Some users of a robot want to narrow its shoulder's swing, so a block on the shoulder reducer's fixed flange must offer an M10 thread for a stop that they can add later; as delivered it carries no load. Seen from the joint's axis, the flange is 316 mm across and the reducer's body above it 272 mm. The block shares two neighbouring M12 flange screws, 15° apart on a 296 mm circle and tightened to about 50 kN each. A lug on the swinging arm passes outside radius 166, and the arm's head turns 64 mm above the flange. The lug's end stays 8 mm above the flange. Where the swing ends now, the lug runs into crush buffers of 70 kN, 197 mm from the axis; the drive's peak torque is 7,400 N m. It is painted with the machine and gets splashed; 1,500 a year.

Sharing two existing screws saves any change to the reducer. They stand 38.6 mm apart, and their 18 mm heads need about 57 mm of width, so the block is 62 mm wide.

Radially it has to fit between the reducer's body at 136 mm and the passing lug at 166 mm. It runs from 136.5 to 163 mm, and 4 mm corner radii bring its furthest points to 165.3 mm. The 34 mm height stays well below the turning head.

It is milled from C45 flat bar, which is stronger than mild steel for the thread and the clamped faces. The M10 thread sits midway between the screws and is 17 mm deep, in a blind hole.

Friction under the block is what holds it: at a coefficient of 0.15, 2 × 50 × 0.15 = 15 kN. A stop's own M10 screw, of class 8.8 and tightened to about 29 kN, grips only 29 × 0.15 = 4.4 kN.

That is too little to stop the arm: the drive alone pushes with 7,400 / 0.197 = 38 kN, and a hit at speed with 70 kN. So the thread only holds an added stop in place, and must never take the push alone. The push goes past the block into the column that carries the reducer. The column's designer is asked for a cast pad there, level with the flange, with a reamed hole for a hardened 25 mm dowel, 197 mm from the axis: 70 kN is 143 MPa of shear in it. The hole is plugged flush until a stop is fitted, as the lug passes 8 mm above.

The stop is a piece of its own, and its designer is asked for this form. It lies on the block, reaches out into the lug's path and comes down over the dowel, ending just clear of the pad. It meets the lug with a 70 kN crush buffer like those at the ends of the swing, as a hit on bare steel would be far harder. Beyond the block it stays within 22 mm of its middle on the side of the swing's own buffer, to clear that.

The push lies 34 mm above the pad, and tips the stop with up to 70 × 34 = 2,380 N m. On the block's half width of 31 mm the M10 screw resists only 29 × 31 = 900 N m. So users also exchange the block's two M12 screws for M12 × 80 that clamp the stop as well: 100 × 31 = 3,100 N m. These pass through 12 mm of the stop, the block and the 14 mm flange, and enter the column by 20 mm. Their heads, sunk in the stop, end 58 mm above the flange, 6 mm below the turning head.

The arm's head covers these screws at every angle, and leaves 30 mm above the block, too little to draw a screw 70 mm long. So the arm is first unbolted from the reducer and hoisted off. Then both old screws come out, as their heads stand where the stop has to lie; the flange's other 22 hold the reducer meanwhile. The stop goes on with its M10 screw, the two long screws follow, and the arm goes back.

Neither the pad with its dowel nor the stop with its buffer is drawn yet. Until they are made, the block must not carry a stop for the arm.

The model, in FreeCAD:

```python
"""A2 stop block. A2 is the shoulder."""

import math
import FreeCAD as App
import Part
from FreeCAD import Vector

LEAD_IN = 0.5
PITCH = {10: 1.5}
TAP_DRILL = {10: 8.5}
CLEARANCE = {12: 13.5}
pcd, screws, m = 296, 24, 12
near, far, width, height = 138, 163, 60, 34  # radii, width, height; the outline runs 1.5 further in and 1 further to each side
Z = Vector(0, 0, 1)


def tan(degrees):
    return math.tan(math.radians(degrees))


def bored(x, y, d, depth):
    return Part.makeCylinder(d / 2, depth + LEAD_IN, Vector(x, y, height - depth))


stop = Part.makeBox(far - near + 1.5, width + 2, height, Vector(near - 1.5, -width / 2 - 1, 0))
stop = stop.makeFillet(4, [e for e in stop.Edges if e.BoundBox.ZLength > height / 2])

# Two of the reducer's case screws hold the block.
for u in (-1, 1):
    angle = math.radians(u * 180 / screws)
    stop = stop.cut(bored(pcd / 2 * math.cos(angle), pcd / 2 * math.sin(angle), CLEARANCE[m], height + 1))

# A thread for an optional stop, whose push a dowel in the column has to take.
x, tap, thread = (near + far) / 2, 10, 17
d, depth = TAP_DRILL[tap], thread + math.ceil(2 * PITCH[tap])
point = d / 2 / tan(59)
stop = stop.cut(bored(x, 0, tap, thread))
stop = stop.cut(bored(x, 0, d, depth))
stop = stop.cut(Part.makeCone(0, d / 2, point, Vector(x, 0, height - depth - point), Z))

result = stop.removeSplitter()
Part.show(result)
```
